A 4.3 kg battery, 176 mm wide and 224 mm long, sits in a shallow metal tray on our spraying drone and is changed at every landing. Design the cushion under it; two per aircraft, one toward each end.

Measure from the battery's middle along its length, and up from the tray's floor. Two straps, 25 mm wide and 1.5 mm thick, cross under the battery with their middles at ±50 mm. They leave through slots in the tray's sides that reach from 3.8 to 7.8 mm high. Button-head screws, 9.5 mm across and 2.8 mm high, stand at ±92 mm, 72 mm to each side of the centreline. Slanting slots, 44 mm long and 9 mm wide, pierce the tray's floor every 16 mm along its length, in two rows that reach from 4 to 44 mm to each side of the centreline. The battery's lower edges are rounded to 7 mm. The tray's rim is 18.8 mm high and must still hold the battery sideways.

Hard landings triple the weight. The cushion must stay in the tray when the battery is lifted out. 800 a year.

The cushion has to lift the battery over the straps and screw heads, and soften landings. A strip of self-adhesive foam does both and stays in the tray; a steel-rule die cuts it.

At 8 mm thick it brings the battery level with the top of the strap slots. The foam gives under the weight, but a loose strap can lie with its top as low as 5.3 mm, so the straps run free underneath until the foam has given 2.7 mm. Before the foam gives, the screw heads lie 5 mm clear, and the rim still stands almost 11 mm above the battery's underside, which is 4 mm past its rounded edge.

The free band between strap and screw heads runs from 62.5 to 87 mm. A strip 16 mm wide, centred at 72 mm, fits it with 1.5 mm to spare at the strap. Its length of 160 mm stays on the flat of the battery's underside, which is 162 mm wide between the rounded edges.

Two strips give 5,100 mm² under the battery, but the slots in the tray's floor take about 760 mm² from under each, which leaves 3,600 mm² on metal. That is about 12 kPa at rest and 35 kPa in a hard landing. The foam must be firm enough to give less than a third of its thickness at 12 kPa, or the battery comes down on loose straps. The corners are rounded to 3 mm, so that they do not peel.

The part in build123d (millimetres):

```python
"""Battery pad. The origin is the middle of the strip's underside, on the tray's floor and 72 mm from the battery's middle; x runs across the battery."""

from build123d import *

PAD_T = 8
PAD = (160, 16)


def outline(points, plane=Plane.XY):
    """A closed outline; a third number rounds that corner."""
    with BuildSketch(plane) as sketch:
        Polygon(*[p[:2] for p in points], align=None)
        for u, v, radius in (p for p in points if len(p) > 2):
            fillet(sketch.vertices().sort_by_distance((u, v, 0))[0], radius)
    return sketch.sketch


def prism(points, plane, start, end, mode=Mode.ADD):
    extrude(outline(points, plane.offset(start)), end - start, dir=plane.z_dir, mode=mode)


def block(xs, ys, zs, radius=0, mode=Mode.ADD):
    """A box between two values of x, y and z, with rounded upright edges."""
    points = [(xs[0], ys[0]), (xs[1], ys[0]), (xs[1], ys[1]), (xs[0], ys[1])]
    prism([(*p, radius) for p in points] if radius else points, Plane.XY, *zs, mode)


def span(size, middle=0):
    return middle - size / 2, middle + size / 2


size = PAD
thickness = PAD_T

with BuildPart() as part:
    block(span(size[0]), span(size[1]), (0, thickness), 3)

result = part.part
```
